The trunk of a walking robot narrows toward its waist, and this cover closes the narrowing part; 30 a year. Heights are below the underside of the trunk's floor plate. The plate has four screw holes, 74 mm apart fore and aft and 207 mm across.

At the top the cover continues a trunk 194 mm deep and 276 wide. At 100.5 mm down lies the top of the pelvis, 144 by 114 mm, which turns 45° either way beneath it without touching. The flanges of the hip drives, on the pelvis's sides, turn with it and rise to 96.5 mm down. A waist drive of 94 mm diameter and moving cables fill the middle.

A depth camera, 90 by 25 by 25 mm, looks forward and down from 52.5 mm; its cradle has screws at 62 by 32 mm. Chest and back covers, 2.5 mm thick, lap over the upper edge and are screwed there at 14.5 mm: in front at the middle and 61 mm to each side, behind at 60 mm to each side. Fitters need access to the cables from behind.

A tapering shell with posts and windows, thirty times a year, is a print; a mould would never pay. I use ASA, filled and painted, with a 2.5 mm wall.

The lower rim is 145 by 116 mm, slightly larger than the pelvis, and ends 5.5 mm above it and 1.5 mm above the hip drives' flanges. Carried 1 mm further down, it would match the pelvis's outline but clear the flanges by only 0.5 mm. A filled and painted print can be that much out and rub as the waist turns. From there the front leans out by 20° and the sides by 43°, which the printer can build without support under the skin. Four posts grow out of the sloping sides up to the floor plate and take tapping screws from above.

The camera looks through an 80 by 14 mm window in the front slope, which aims it at the floor. In the rear slope a recessed frame holds a hatch with four screws, for the cables. Five tabs along the upper edge are set back by 2.5 mm, so that the chest and back covers lie flush. Small holes pierce both sides.

CAD program (build123d, mm):

```python
"""Belly. Origin on the ground under the waist, z up; the front is -x. The floor plate's underside is at z = 949.5."""

import math
from collections import namedtuple
from functools import cache
from build123d import *

PILOT = 2.2  # for 2.9 screws in plastic
Unit = namedtuple("Unit", "name d length front back stator_d stator_l stator_bore stator_z rotor_d rotor_bore rotor_l wall_z wall_t ratio cap_pcd cap_screw cap_count")
MEDIUM = Unit("Medium", 93, 87.5, -1.5, -66, 70, 30.6, 49.4, -35.6, 48.4, 42, 20, -32, 3, 33, 77.5, 4, 8)
PELVIS_X = 72
PELVIS_Y = 57
WAIST_Z = 862
TORSO_X, TORSO_Y, TORSO_BOTTOM, TORSO_TOP, TORSO_CORNER = 97, 138, 853.5, 1208, 24
TORSO_SIDE = [(PELVIS_X, TORSO_BOTTOM), (TORSO_X, 922), (TORSO_X, 1168), (58, TORSO_TOP)]  # half depth, z
TORSO_FRONT = [(PELVIS_Y, TORSO_BOTTOM), (TORSO_Y, 940), (TORSO_Y, 1166), (70, TORSO_TOP)]  # half width, z
SKIN = 2.5
SEAM = 0.3
BELLY_Z = 948.5
RIM_Z = TORSO_BOTTOM + 1  # 1.5 above the hip drives' flanges, which turn beneath it
PANEL_Y = 118
FLOOR_Z = WAIST_Z + MEDIUM.length
CUT = Mode.SUBTRACT
X, Y, Z = Vector(1, 0, 0), Vector(0, 1, 0), Vector(0, 0, 1)
WAYS = {"x": X, "y": Y, "z": Z}
SIDES = {1: "right", -1: "left"}


def corners_of(w, h, u=0, v=0):
    return [(u + a * w / 2, v + b * h / 2) for a, b in ((1, 1), (-1, 1), (-1, -1), (1, -1))]


def level(axis, at):
    """The sketch plane across an axis. Its coordinates are (y, z), (x, z) or (x, y)."""
    return {"x": Plane.YZ.offset(at), "y": Plane.XZ.offset(-at), "z": Plane.XY.offset(at)}[axis]


def outline(corners, chamfer=False):
    """A face through (u, v) corners; a third number is the corner's radius, or its chamfer."""
    spots, ends = [Vector(*c[:2]) for c in corners], []
    for k, c in enumerate(corners):
        p, size = spots[k], c[2] if len(c) > 2 else 0
        a, b = (spots[k - 1] - p).normalized(), (spots[(k + 1) % len(spots)] - p).normalized()
        half = math.radians(a.get_angle(b)) / 2
        back = size if chamfer or not size else size / math.tan(half)
        crown = p + (a + b).normalized() * (size / math.sin(half) - size) if size and not chamfer else None
        ends.append((p + a * back, crown, p + b * back))
    edges = []
    for (start, crown, end), following in zip(ends, ends[1:] + ends[:1]):
        if (end - start).length > 1e-6:
            edges.append(Edge.make_three_point_arc(start, crown, end) if crown is not None else Edge.make_line(start, end))
        if (following[0] - end).length > 1e-6:
            edges.append(Edge.make_line(end, following[0]))
    return Face(Wire(edges))


def pad(w, h, r=0, u=0, v=0):
    return outline([(*c, r) for c in corners_of(w, h, u, v)])


def prism(faces, axis, start, end, mode=Mode.ADD):
    """Extrudes a sketch, or a list of them, along an axis from one level to another."""
    faces = faces if isinstance(faces, list) else [faces]
    extrude([level(axis, min(start, end)) * f for f in faces], amount=abs(end - start), dir=WAYS[axis], mode=mode)


def slab(faces, at, start, end, mode=Mode.ADD):
    """The same on a slanted place."""
    faces = faces if isinstance(faces, list) else [faces]
    add([at * Solid.extrude(Pos(0, 0, start) * f, Z * (end - start)) for f in faces], mode=mode)


def seat(at, out, across=None):
    """A place on a face, its z pointing out of the work: holes and their screws share it."""
    return Location(Plane(at, x_dir=across, z_dir=out))


def seats(points, axis, at, way=1):
    return [seat(level(axis, at).from_local_coords(p), WAYS[axis] * way) for p in points]


def shifted(places, by):
    return [p * Pos(0, 0, by) for p in places]


def sink(places, profile):
    tool = Solid.revolve(Plane.XZ * outline([(0, profile[0][1]), *((d / 2, z) for d, z in profile), (0, profile[-1][1])]), 360, Axis.Z)
    add([p * tool for p in places], mode=CUT)


def holes(places, d, depth, above=0):
    sink(places, [(d, above), (d, -depth)])


def grille(w, h, pitch, round_field=False):
    """Staggered hole centres in a field."""
    rise = pitch * math.sqrt(3) / 2
    spots = [((i + j % 2 / 2) * pitch, j * rise) for i in range(-20, 21) for j in range(-20, 21)]
    return [(u, v) for u, v in spots if (math.hypot(u, v) <= w / 2 if round_field else abs(u) <= w / 2 and abs(v) <= h / 2)]


def eased(rows, z, blend=8):
    """The half size at a height, along a polyline whose corners are eased over +-blend."""
    slopes = [(b[0] - a[0]) / (b[1] - a[1]) for a, b in zip(rows, rows[1:])]
    ramp = lambda t: 0 if t < -blend else t if t > blend else (t + blend) ** 2 / (4 * blend)
    return rows[0][0] + slopes[0] * (z - rows[0][1]) + sum((q - p) * ramp(z - row[1]) for p, q, row in zip(slopes, slopes[1:], rows[1:]))


def torso_section(z, inset):
    sizes = [eased(rows, z) - inset * math.hypot(1, eased(rows, z + 0.5) - eased(rows, z - 0.5)) for rows in (TORSO_SIDE, TORSO_FRONT)]
    return pad(2 * sizes[0], 2 * sizes[1], TORSO_CORNER - inset - max(0, 914 - z, 4 * (z - 1176) / 3) / 6)


@cache
def torso_skin(inset=0):
    section = lambda z: Pos(0, 0, z) * torso_section(z, inset).outer_wire()
    zones = [(TORSO_BOTTOM - bool(inset), 914), (914, 921, 928, 934, 941, 948), (948, 1158), (1158, 1162, 1167, 1172, 1176), (1176, TORSO_TOP - inset)]
    with BuildPart() as skin:
        add([Solid.make_loft([section(z) for z in zone], ruled=len(zone) == 2) for zone in zones])
    return skin.part


def on_slope(rows, k, z, way, across=0):
    """A place on the k-th slope of the front or back (TORSO_SIDE) or of a side (TORSO_FRONT); its x is level and its y runs uphill."""
    (a, za), (b, zb) = rows[k], rows[k + 1]
    out = X * way if rows is TORSO_SIDE else Y * way
    return seat(out * eased(rows, z) + Z * z + Z.cross(out) * across, out * (zb - za) - Z * (b - a), Z.cross(out))


def spots(at, points, depth=0):
    return [at * Pos(u, v, -depth) for u, v in points]


def panel_outline(way, grow=0):
    """Behind, a tongue of the belly rises into its hem."""
    tongue = [(52 - grow, 936 - grow, 2), (52 - grow, 928 - grow, 2)] if way > 0 else []
    half = [*tongue, (PANEL_Y + grow, 928 - grow, 20), (PANEL_Y + grow, 1160, 14), (50 + grow, 1201, 0), (50 + grow, 1220, 0)]
    return outline(half + [(-y, z, r) for y, z, r in half[::-1]])


PANEL_X = 42
HEM_SEATS = {-1: seats([(y, 935) for y in (-61, 0, 61)], "x", -TORSO_X, -1), 1: seats([(y, 935) for y in (-60, 60)], "x", TORSO_X)}
BELLY_POSTS = corners_of(74, 207)
BELLY_CAMERA, BELLY_HATCH = on_slope(TORSO_SIDE, 0, 897, -1), on_slope(TORSO_SIDE, 0, 888, 1)
CRADLE_POINTS, HATCH_CORNERS = corners_of(62, 32), [(-76, 19), (76, 19), (46, -22), (-46, -22)]


def shell():
    add(torso_skin())
    add(torso_skin(SKIN), mode=CUT)


def without_panels():
    for way in (1, -1):
        prism(panel_outline(way, SEAM), "x", way * (PANEL_X - SEAM), way * 110, CUT)


def hatch_outline(grow):
    return outline([(u + u / abs(u) * (9 + 1.9 * grow if v > 0 else 2 + 0.6 * grow), v + v / abs(v) * (5 + grow), 4) for u, v in HATCH_CORNERS])


with BuildPart() as piece:
    shell()
    prism(pad(300, 300), "z", BELLY_Z - SEAM, 1300, CUT)
    prism(pad(300, 300), "z", TORSO_BOTTOM - 1, RIM_Z, CUT)
    prism(torso_section(RIM_Z + 1, SKIN), "z", RIM_Z, RIM_Z + 3, CUT)  # blunts the rim
    without_panels()
    for way, places in HEM_SEATS.items():
        for y in (p.position.Y for p in places):
            prism(outline([(way * x, z) for x, z in ((93.5, 918), (95, 926), (94.5, 926), (94.5, 941), (86, 941), (86, 925))]), "y", y - 7, y + 7)
        holes(shifted(places, -SKIN), PILOT, 9)
    for x, y in BELLY_POSTS:
        prism(outline([(y + u * y / abs(y), z) for u, z in ((-6, 898.2), (6, 910.8), (6, FLOOR_Z), (-6, FLOOR_Z))]), "x", x - 5, x + 5)
    holes(seats(BELLY_POSTS, "z", FLOOR_Z), PILOT, 12)
    slab(pad(80, 14, 6.9), BELLY_CAMERA, -4, 1, CUT)
    holes(spots(BELLY_CAMERA, CRADLE_POINTS), 3.2, 4)
    slab(hatch_outline(4), BELLY_HATCH, -9, -1)
    slab(hatch_outline(SEAM), BELLY_HATCH, -2, 1, CUT)
    slab(hatch_outline(-9), BELLY_HATCH, -10, 1, CUT)
    holes(spots(BELLY_HATCH, HATCH_CORNERS), PILOT, 10)
    for side in SIDES:
        at = on_slope(TORSO_FRONT, 0, 886, side)
        holes(spots(at, grille(30, 22, 5)), 2.4, 4, 1)
        holes(spots(at, corners_of(48, 28)), 3, 4, 1)
        holes(spots(at, corners_of(32, 28)), 5.5, 4, 1)
        slab(pad(5, 18, 2.4, -side * 40), at, -4, 1, CUT)

result = piece.part
```
